- Clamps a servo, lying on its side, down on a tray; two screws must free it.
- Datum: middle of the servo's length, top of the deck.
- Servo: top face 19.8 mm up, flat out to 18.4 mm each way.
- Its lugs run outward below, 18.9 mm up at the case and 18.4 mm at their tips, 27 mm out. They must not be pressed.
- A support block at each end: seat 18.9 mm up at the screw, 25.25 mm out, falling outward at 8°. Blocks end 32 mm out.
- Screws: 2.9 mm, countersunk, heads 5.5 mm.
- Load: 1.04 N m tips the servo about one lower edge, so each top edge needs at least 28 N.
- Owners tighten by feel.
- 2,000 a year, in a tray that may cost 5 euros.

The seats lie 0.9 mm below the servo's top, and that step can do the clamping. A flat strip bows over the case like a leaf spring until its ends lie on the blocks. From then on a heavy hand adds no force.

Phenolic laminate is cheap and is routed flat, with no forming. At 2 mm thick and 15 mm wide, bowed to 160 mm, it strains 0.63%. With 8 GPa that is 50 MPa, and 50 × 10 / 6.85 = 73 N on each edge. Force goes with thickness cubed, so 1.5 mm would give only 31 N.

A 1.5 mm strap would be too weak to last. It would have only 3 N in hand when new: a sheet 0.1 mm thin gives about 25 N, and laminate that is kept bowed slackens over the months. The 2 mm strap still gives 36 N if half of its force is lost.

Bowed, it passes about 0.3 mm above the lug tips. It is 64 mm long with round ends, to cover the blocks. The holes are 3.4 mm, 50.5 mm apart as fitted, with 4.4 mm countersinks; the heads stand 0.85 mm proud.

The model, in build123d:

```python
"""Strap. As it sits, bowed by its screws. The origin is the middle of its underside, 20.9 mm above the deck."""

import math
from build123d import *

STRAP_L = 64
STRAP_W = 15
STRAP_T = 2  # the clamping force goes with its cube
STRAP_BOW_R, SEAT_ANGLE = 160, 8  # cut flat; its screws bow it over the servo until its ends lie on the blocks
STRAP_PITCH, STRAP_HOLE = 50.5, 3.4
STRAP_SINK_D = 4.4


def slope(degrees):
    return math.tan(math.radians(degrees))


BOW_END = STRAP_BOW_R * math.sin(math.radians(SEAT_ANGLE))  # the strap is straight from here outward


def bow(x):
    """How far the strap has dropped at x."""
    return STRAP_BOW_R - math.sqrt(STRAP_BOW_R**2 - min(x, BOW_END) ** 2) + max(x - BOW_END, 0) * slope(SEAT_ANGLE)


def seat(side, y, z):
    """The plane in which an end of the strap lies, with its origin at the screw."""
    return Plane(Pos(side * STRAP_PITCH / 2, y, z) * Rot(0, side * SEAT_ANGLE, 0))


end, tip = (BOW_END, -bow(BOW_END)), (STRAP_L / 2 + 1, -bow(STRAP_L / 2 + 1))
with BuildPart() as strap:
    with BuildSketch(Plane.XZ):
        with BuildLine():
            ThreePointArc((-end[0], end[1]), (0, 0), end)
            Line(end, tip)
            Line((-end[0], end[1]), (-tip[0], tip[1]))
            offset(amount=STRAP_T, side=Side.LEFT)
        make_face()
    extrude(amount=STRAP_W, both=True)
    with BuildSketch():
        SlotOverall(STRAP_L, STRAP_W)
    extrude(amount=STRAP_W, both=True, mode=Mode.INTERSECT)
    with Locations(*[seat(s, 0, -bow(STRAP_PITCH / 2)).offset(STRAP_T) for s in (-1, 1)]):
        CounterSinkHole(STRAP_HOLE / 2, STRAP_SINK_D / 2, counter_sink_angle=90)

result = strap.part
```
